Design the wheel that leads a 0.8 mm tendon round the base joint of a robot thumb, at 12 mm radius to the tendon's middle. It turns on a fixed 6 mm journal by way of a lined bush, 8 mm outside and 3 mm long. From the thumb's middle plane, a fixed nose ends at 2.85 mm, the tendon runs at 4.35 mm and the link's cheek begins at 6.0 mm; the cheek swings past the wheel. Other parts leave a radius of 13 mm free. The tendon pulls with up to 450 N and bends round the wheel by up to 98 degrees. Twenty a year, for dry rooms.

Between nose and cheek there are 3.15 mm, and the bush takes 3.0 of them. So the wheel is 3.0 mm wide at its hub and 2.8 mm at its rim. The difference is a boss, 10 mm across and 0.2 mm proud on the cheek's side, so that only this small ring rubs on the moving cheek.

The groove has a round floor of 0.5 mm radius, a little more than the tendon's, and is 0.9 mm deep. The rim ends at 12.5 mm, inside the free radius.

At 98 degrees of wrap the tendon presses the wheel with 2 x 450 x sin 49, or 680 N. On 6 x 3 mm of bush that is 38 MPa, well within a lined bush's reach. The wheel itself is lightly stressed, so 7075 saves weight in the thumb. It is turned from bar, with the 8 mm seat bored in the same setting as the groove to keep the two true.

The model, in CadQuery:

```python
"""Thumb guide wheel. z = 0 is the middle of the groove, 4.35 mm out from the thumb's middle plane; z points to the cheek."""

import cadquery as cq

WHEEL_BUSH = (6, 8, 3)  # on the journals of a knuckle's nose
WHEEL_BOSS = 10
TENDON = 0.8
GROOVE, RIM = 1, 0.5
WHEEL_W = 2.8
WHEEL_COLLAR = WHEEL_BUSH[2] - WHEEL_W / 2
THUMB = dict(wheel=12)


def pulley(radius, width):
    root, rim = radius - TENDON / 2 + GROOVE / 2, radius + RIM
    return (
        cq.Workplane("XZ")
        .moveTo(0, -width / 2)
        .lineTo(rim, -width / 2)
        .lineTo(rim, -GROOVE / 2)
        .lineTo(root, -GROOVE / 2)
        .threePointArc((root - GROOVE / 2, 0), (root, GROOVE / 2))
        .lineTo(rim, GROOVE / 2)
        .lineTo(rim, width / 2)
        .lineTo(0, width / 2)
        .close()
        .revolve(360, (0, 0, 0), (0, 1, 0))
    )


kind = THUMB

boss = cq.Workplane("XY").circle(WHEEL_BOSS / 2).extrude(WHEEL_COLLAR)

result = (
    pulley(kind["wheel"], WHEEL_W)
    .union(boss)
    .faces(">Z")
    .workplane(origin=(0, 0, 0))
    .hole(WHEEL_BUSH[1])
)
```
